Please draw the outer body of a tubular-key cylinder. Heights count from the shear line, positive to the front. From behind come a pin block, 14.1 mm across, with a 16 mm flange at −7 and a peg 2 wide and 1.5 high on its +x side, and a turning plug disc, 13.7 mm across, up to 3.5. Seven 2 mm key pins stand on a 5 mm radius, 45° apart, none at −x; they must be stopped at 5.8.

The key is a 9.5 mm tube with a lug at −x, 1.6 wide, out to 5.75 mm radius and, with the key home, up to 5.65. Turned, it must not come out. A 2 mm cross pin enters the block from −x at −3.5.

The body sits in a tapered bore, 16.9 mm across at −5.5 and 16.1 at the front, 10.5. An M3 screw at x = −11.2 holds it against a face at −5.5, and takes the key's 1 N m as 90 N. Hands touch the front. 60,000 a year.

A zinc die casting gives the stepped inside in one pull from behind; only the cross hole is drilled. Chrome protects the front, which keys and hands rub.

The front lip does three jobs. It is 4.7 mm deep, from 5.8 to 10.5, with a 9.8 mm opening that guides the key with 0.3 mm of play. Its underside covers the outer half of each key pin and stops it at 5.8. And it has one slot, 2.3 mm wide, at −x: the lug enters there, then turns under the lip, which keeps the key in. The blind notch opposite is only 2 mm deep, since a pin stands under it.

The outside tapers by 1.5° a side, from 16.7 mm at the foot to 15.8 mm, to suit the bore, and leaves walls of about 1.2 mm. An ear 1.5 mm thick takes the screw. A notch in the foot fits the peg, so the cross holes line up.

CAD program (CadQuery, mm):

```python
"""Cylinder shell.

Heights count from the shear line; only TOWER_TOP (the front), CEILING (the face that the ear bears on) and SHEAR count from a plane 16 mm behind it.
"""

from math import radians, tan
import cadquery as cq

DRAFT = 1
CORE_DRAFT = 1.5
TOWER_TOP = 26.5
CEILING = 10.5
SHELL_D = 15.8
SHEAR = 16
DISC_H = 3.5
LIP_Z = 5.8
SHELL_Z = -7
BLOCK_D = 14.1
PEG = (2, 1.5)
EAR_X = -11.2
DOWEL_D = 2
DOWEL_Z = -3.5
STACK_R = 5
STACK_D = 2
SHELL_H = TOWER_TOP - SHEAR
KEY_D = 9.5
LUG_W = 1.6
KEY_PLAY = 0.15  # between the cast, chromed faces of key and cylinder; twice that round the tube, which has a parting line
KEYWAY_D = KEY_D + 2 * KEY_PLAY


def level(z):
    return cq.Workplane("XY", origin=(0, 0, z))


def cone(d, z0, z1, draft):
    """A round boss or cored hole, d across at z0, that narrows toward z1."""
    height = abs(z1 - z0)
    end = d / 2 - height * tan(radians(draft))
    return cq.Workplane(
        obj=cq.Solid.makeCone(d / 2, end, height, cq.Vector(0, 0, z0), cq.Vector(0, 0, z1 - z0))
    )


def shell_casting():
    """Its deep front lip guides the key, keeps the key pins in, and the key too once it is turned."""
    foot, slot = SHELL_D + 2 * (SHELL_H - SHELL_Z) * tan(radians(CORE_DRAFT)), KEY_D / 2 + 1.2
    shell = cone(foot, SHELL_Z, SHELL_H, CORE_DRAFT).edges(">Z").chamfer(0.4)

    # ear
    ear_l = 3.1 - EAR_X
    outline = cq.Sketch().rect(ear_l, 6.2).vertices().fillet(2)
    ear = (
        cq.Workplane("XY", origin=(-ear_l / 2, 0, SHELL_Z))
        .placeSketch(outline)
        .extrude(CEILING - SHEAR - SHELL_Z, taper=2)
    )
    shell = (
        shell.union(ear)
        .cut(cone(BLOCK_D + 0.15, SHELL_Z, DISC_H + 0.3, CORE_DRAFT))
        .cut(cone(2 * STACK_R + STACK_D + 0.5, DISC_H, LIP_Z, 2))
        .cut(cone(KEYWAY_D, SHELL_H, LIP_Z, -DRAFT))
    )

    # slot for the key's lug, wider toward the inside
    spread = (SHELL_H - LIP_Z) * tan(radians(DRAFT))
    lug_slot = (
        level(LIP_Z)
        .center(-slot / 2, 0)
        .rect(slot + 2 * spread, LUG_W + 0.7 + 2 * spread)
        .extrude(SHELL_H - LIP_Z, taper=DRAFT)
    )
    # the notch opposite is blind, since a pin stands under it
    blind_notch = level(SHELL_H).center(slot / 2, 0).rect(slot, LUG_W + 0.4).extrude(-2, taper=2)
    # notch for the block's peg
    peg_notch = level(SHELL_Z).center(foot / 2, 0).rect(foot, PEG[0] + 0.15).extrude(PEG[1] + 0.2)
    ear_hole = level(SHELL_Z).center(EAR_X, 0).circle(3.4 / 2).extrude(CEILING - SHEAR - SHELL_Z)

    return shell.cut(lug_slot).cut(blind_notch).cut(peg_notch).cut(ear_hole)


def dowel_hole(d):
    """The cross hole for the pin that holds the block; the bore round the body keeps the pin from backing out."""
    return cq.Workplane("YZ", origin=(0, 0, DOWEL_Z)).circle(d / 2).extrude(-SHELL_D)


result = shell_casting().cut(dowel_hole(DOWEL_D + 0.05))
```
